This bar runs along each side of a machine base that sits on pallet truck forks. It carries two floor rollers that stop the machine tipping, and two screws that press on the fork's side to lock the base sideways.

From the base's front face and the floor, in mm:
- It fits between two end plates with inner faces at 12.7 and 277.3, under a base plate whose underside is at 85. It is welded to all three.
- Roller screws: M12 with 18 of thread, at 50 and 240 along, 30 up. The rollers' middles run 15 outside the bar.
- Fork screws: M20, at 105 and 185 along, 60 up.
- Load: up to 10 kN upward on the two rollers together, at the point of tipping.
- Keep 10 or more off the floor.
- Quantity: 80 a year.

Everything here is a thread in a straight block, so flat bar is enough: S235, sawn to 264.6 mm, then drilled and tapped in a jig.

The thickness comes from the roller screws. At 19.05 mm, all 18 mm of their M12 thread engages. The M20 screws get nearly one diameter.

The bar is 69.85 high and hangs down from the base plate to 15 above the floor. That leaves 8.9 mm of steel under the roller threads, and still clears the floor by more than the 10 asked for.

The rollers push up 15 mm outside the face, so they try to twist the bar as well as lift it. The long top edge and both ends are left plain for welds, which take that twist into the base.

The part in FreeCAD (millimetres):

```python
"""Side bar, drawn lying on its side: x runs along from the base's front face, y up from the floor, z through the thickness."""

import FreeCAD as App
import Part
from FreeCAD import Vector

THICK = 12.7
SLAB = 19.05
FORK_TOP = 85
MODULE_D = 290
SIDE_BAR_T = SLAB
SIDE_BAR_H = 69.85
JACK_XS, JACK_Z = (105, MODULE_D - 105), 60
ROLLER_XS = (50, MODULE_D - 50)
ROLLER_D = 60
ROLLER_STUD = (12, 18)
ROLLER_Z = ROLLER_D / 2  # with the forks down the rollers stand on the floor, as outriggers


def pierce(shape, points, d):
    """Round holes through the thickness."""
    holes = [Part.makeCylinder(d / 2, SIDE_BAR_T + 2, Vector(x, y, -1)) for x, y in points]
    return shape.cut(holes)


bar = Part.makeBox(MODULE_D - 2 * THICK, SIDE_BAR_H, SIDE_BAR_T, Vector(THICK, FORK_TOP - SIDE_BAR_H, 0))
bar = pierce(bar, [(x, JACK_Z) for x in JACK_XS], 20)
bar = pierce(bar, [(x, ROLLER_Z) for x in ROLLER_XS], ROLLER_STUD[0])

result = bar
Part.show(result)
```
